Frame of a prosthetic palm, 250 a year, worn daily in sweat. Datum: hand base on the wrist axis; x to the elbow, y to the palm, z to the thumb.

- Four finger units: pivots at (−93, −3, ±30) and (−94, −4, ±10), fanned and arched ±4.5 and ±1.5 degrees. Feet are 15.2 wide, 9.5 palmward of the pivot, with M2 threads 17 and 24 behind it, 5.7 either side. A round keel hangs 1.3 below each foot, 27 to 39 behind the pivot.
- Motors, 12 across, reach 78 behind each pivot.
- Wrist plate at x = −4: four M3 at y ±5.5, z ±17.5.
- Thumb mount on y = 10: M2 at x −45.1 and −26.9, z 21.9 and 28.1.
- Circuit board at y = −10: M2 at (−36, ±16.8).
- Thumb sensor board on y = 10: M2 at (−36, 16.8). Its lead passes through the floor at (−38, 0).
- Back cover screws: (−52, ±17.7), (−8.5, −6.5). Palm cover screws: (−47, −23), (−21, −10), (−23, 3).
- Load: 60 N pushing back a fingertip at x = −185.

Everything in the palm locates on this piece, so it is milled from 7075-T6 plate from both faces, with the slanted holes and the wrist's end threads made in jigs, and anodised.

The motors leave only narrow lanes, so stiffness comes from a 3 mm floor and two ribs between the motors. Each rib is 2.6 mm wide and 12 mm high, and runs into a block that takes two of the wrist's M3 screws.

Each finger unit sits in a seat cut to its own fan and arch, with 0.1 mm of play to the ribs beside it. Ribs between the seats take side loads off the middle two units' M2 screws, and a groove clears each keel. The outer two seats are open outward, so there the screws carry side loads themselves: 1.8 kg sideways on a fingertip puts some 160 N on each, about 80 MPa in shear.

The weakest section is the bare floor between the finger units and the ribs. There 60 N × 130 mm = 7.8 N m acts on about 80 mm³, or 98 MPa. If only a third of the width shared it, the stress would be near 300 MPa, still below yield.

Pillars 4.4 mm across carry the board and the back cover.

CAD program (build123d, mm):

```python
"""Palm chassis."""

import math
from build123d import *

FINGERS = {
    "index": ((-93, -3, 30), 4.5, 4.5, 25),
    "middle": ((-94, -4, 10), 1.5, 1.5, 31),
    "ring": ((-94, -4, -10), -1.5, -1.5, 25),
    "little": ((-93, -3, -30), -4.5, -4.5, 20),
}
SIDE_PLAY = 0.1
KNUCKLE_W = 15.2
FOOT = 9.5
TAIL_X = -26.7
KEEL_R, KEEL_PLAY, KEEL_WAY = 7.3, 0.2, 9  # the keel hangs below the foot, into a groove of the chassis
FOOT_SCREWS = ((-17, 5.7), (-24, -5.7))
SCREW_Y = 3.5
BEARING_X = -27.5
BEARING_W = 2.3
RACE_T = 0.8
COLLAR_L = 1.6
CUP_FLOOR, END_PLAY = 3.2, 0.1  # lengths inside the finger unit, which only help to place its motor's face
HOUSING_END = -39
NOSE_L = 4.5
COLLAR_FACE = BEARING_X - BEARING_W - RACE_T
COLLAR_END = COLLAR_FACE - COLLAR_L
MOTOR_FACE = COLLAR_END - END_PLAY - CUP_FLOOR - NOSE_L
SWING_AT = (-36, 22, 24)
HUB_L = 14
MOUNT_LUG = 4
MOUNT_FOOT_Z = 1
MOUNT_SCREW_Z = 3.1
PALM_SCREWS = ((-47, -23), (-21, -10), (-23, 3))
CHASSIS_FACE, CHASSIS_BACK, SEAT_RIB, SEAT_END = 10, 7, 4.5, -59
CHASSIS_EDGE = ((-81, 36.5, 3), (-66, 36.5, 4), (-56, 32, 4), (-48, 29, 4), (-22, 29, 4), (-13, 21, 0), (-4, 21, 0))
CHASSIS_WINDOW = (-36, -3, 22, 10)  # x, z, length, width
THUMB_TAB = ((-55, 31.5, 4), (-24.4, 31.5, 2))  # widens the edge under the thumb mount
SPINE, SPINE_W, SPINE_TOP = ((-52, 17.7), (-12, 15.6)), 2.6, -5  # two ribs between the motors, into the wrist blocks
WRIST_BLOCK, WRIST_SCREW_Y, WRIST_SCREW_Z, WRIST_THREAD = (9, 7.5), 5.5, 17.5, 7
PILLAR_D = 4.4
BOARD_Y = -10
BOARD_THREAD = 5
BOARD_PILLARS, COVER_PILLARS = ((-36, -16.8), (-36, 16.8)), ((SPINE[0][0], -SPINE[0][1]), SPINE[0], (-8.5, -6.5))
SENSOR_SCREW_Z = BOARD_PILLARS[1][1]
PLATE_FRONT = -4


def spot(frame, *point):
    return (frame * Pos(*point)).position if point else frame.position


TO_X = Rot(0, 90, 0)
TO_PALM = Rot(-90, 0, 0)
TO_BACK = Rot(90, 0, 0)
KNUCKLE = {n: Pos(at) * Rot(0, fan, 0) * Rot(-arch, 0, 0) * Rot(0, 180, 0) for n, (at, fan, arch, _) in FINGERS.items()}
WRIST_SCREWS = [(y, z) for y in (-WRIST_SCREW_Y, WRIST_SCREW_Y) for z in (-WRIST_SCREW_Z, WRIST_SCREW_Z)]
LUG_X = HUB_L / 2 + SIDE_PLAY
MOUNT_SCREWS = [(x * (LUG_X + MOUNT_LUG / 2), MOUNT_FOOT_Z + z * MOUNT_SCREW_Z) for x in (-1, 1) for z in (-1, 1)]
KNUCKLE_SCREWS = [f * Pos(x, FOOT + CHASSIS_FACE - 0.25 - spot(f, x, FOOT, z).Y, z) * TO_PALM for f in KNUCKLE.values() for x, z in FOOT_SCREWS]


def outline(corners, plane=Plane.XY):
    """A polygon through (x, y), or (x, y, corner radius)."""
    with BuildSketch() as s:
        Polygon(*[c[:2] for c in corners], align=None)
        for x, y, r in (c for c in corners if len(c) > 2 and c[2]):
            fillet(s.vertices().sort_by_distance((x, y, 0))[0], r)
    return plane * s.sketch


def oblong(frame, length, width, r=None):
    """A rectangle with round corners; without r, with round ends."""
    with BuildSketch() as s:
        RectangleRounded(length, width, r) if r else SlotOverall(length, width)
    return frame * s.sketch


def disc(frame, d):
    with BuildSketch() as s:
        Circle(d / 2)
    return frame * s.sketch


def bore(frame, d, depth):
    """A hole from the frame's origin, down its Z."""
    extrude(disc(frame, d), -depth, mode=Mode.SUBTRACT)


def tapped(frame, d, pitch, depth):
    """A blind thread, with the tap drill's run-out under it."""
    bore(frame, d, depth)
    bore(frame, d - pitch, depth + 2 * pitch)


def countersunk(frame, d, depth):
    """Clearance for an ISO 10642 screw whose head's top lies at the frame."""
    head, hole = 1.12 * d, 0.55 * d
    revolve(frame * outline([(0, 2), (0, -depth), (hole, -depth), (hole, hole - head), (head + 0.6, 0.6), (head + 0.6, 2)], Plane.XZ), Axis(frame), mode=Mode.SUBTRACT)


def seat_sides(finger):
    """A knuckle base sits between ribs; the two outer seats are open outward."""
    half = KNUCKLE_W / 2 + SIDE_PLAY
    return -half - 6 * (finger == "index"), half + 6 * (finger == "little")


def keel_way(finger):
    """The floor of the groove under a knuckle base's keel."""
    front, rear = TAIL_X + 0.6, HOUSING_END - 0.6
    x, y, z = spot(KNUCKLE[finger], (front + rear) / 2, SCREW_Y)
    return oblong(Pos(x, round(y + KEEL_R + KEEL_PLAY, 1), z) * Rot(0, FINGERS[finger][1], 0) * TO_BACK, front - rear, KEEL_WAY, 1.6)


def spine_plan(side):
    """One rib with its two pillars and its wrist block, blended for the cutter."""
    (front, z0), (rear, z1) = SPINE
    half, block = SPINE_W / 2, PLATE_FRONT - WRIST_BLOCK[0]
    inner, outer = CHASSIS_EDGE[-1][1] - WRIST_BLOCK[1], CHASSIS_EDGE[-1][1]
    corners = [(front, z0 - half), (block - 4, z1 - half + 0.25, 6), (block, inner), (PLATE_FRONT, inner), (PLATE_FRONT, outer), (block, outer), (block, z1 + half, 2.1), (front, z0 + half)]
    with BuildSketch(Plane.XZ.offset(-CHASSIS_BACK)) as s:
        add(outline([(x, side * z, *r) for x, z, *r in corners[::side]]))
        for x, z in (SPINE[0], BOARD_PILLARS[1]):
            with Locations((x, side * z)):
                Circle(PILLAR_D / 2)
            fillet([v for v in s.vertices() if abs(math.dist((v.X, v.Y), (x, side * z)) - PILLAR_D / 2) < 0.01 and abs(v.Y - side * z) > 0.5], 2.1)
    return s.sketch


face = Plane.XZ.offset(-CHASSIS_FACE)
with BuildPart() as p:
    thumb_side = (*CHASSIS_EDGE[:2], *THUMB_TAB, *CHASSIS_EDGE[-2:])
    extrude(outline([*((x, -z, r) for x, z, r in CHASSIS_EDGE), *thumb_side[::-1]], face), CHASSIS_FACE - SEAT_RIB)
    extrude(outline([(SEAT_END, -40), (0, -40), (0, 40), (SEAT_END, 40)], Plane.XZ.offset(-CHASSIS_BACK)), 5, mode=Mode.SUBTRACT)
    for n, frame in KNUCKLE.items():
        a, b = seat_sides(n)
        lean = 6 * math.tan(math.radians(FINGERS[n][2]))
        extrude(frame * outline([(FOOT, a), (FOOT, b), (FOOT - 6, b + lean), (FOOT - 6, a + lean)], Plane.YZ), MOTOR_FACE - 1, mode=Mode.SUBTRACT)
        extrude(keel_way(n), 3, mode=Mode.SUBTRACT)
    for z in (-1, 1):
        extrude(spine_plan(z), CHASSIS_BACK - SPINE_TOP, dir=(0, -1, 0))
        with Locations((PLATE_FRONT - WRIST_BLOCK[0] / 2, 0, z * (CHASSIS_EDGE[-1][1] - WRIST_BLOCK[1] / 2))):
            Box(WRIST_BLOCK[0], 2 * (WRIST_SCREW_Y + 3.5), WRIST_BLOCK[1])
    for x, z in (*BOARD_PILLARS, *COVER_PILLARS):
        extrude(disc(Pos(x, CHASSIS_BACK, z) * TO_BACK, PILLAR_D), CHASSIS_BACK - BOARD_Y)
    x, z, length, width = CHASSIS_WINDOW
    extrude(oblong(Pos(x, CHASSIS_FACE, z) * TO_BACK, length, width, 2.5), CHASSIS_FACE - CHASSIS_BACK, mode=Mode.SUBTRACT)
    for x, z in COVER_PILLARS:
        bore(Pos(x, BOARD_Y, z) * TO_BACK, 2.2, CHASSIS_FACE - BOARD_Y)
    for x, z in BOARD_PILLARS:
        tapped(Pos(x, BOARD_Y, z) * TO_BACK, 2, 0.4, BOARD_THREAD)
    tapped(Pos(SWING_AT[0], CHASSIS_FACE, SENSOR_SCREW_Z) * TO_PALM, 2, 0.4, BOARD_THREAD)
    for x, z in PALM_SCREWS:
        bore(Pos(x, CHASSIS_FACE, z) * TO_PALM, 2, CHASSIS_FACE - CHASSIS_BACK)
    for y, z in WRIST_SCREWS:
        tapped(Pos(PLATE_FRONT, y, z) * TO_X, 3, 0.5, WRIST_THREAD)
    for frame in KNUCKLE_SCREWS:
        countersunk(frame, 2, 6)
    for x, z in MOUNT_SCREWS:
        countersunk(Pos(SWING_AT[0] + x, CHASSIS_BACK, SWING_AT[2] + z) * TO_BACK, 2, 4)

result = p.part
```
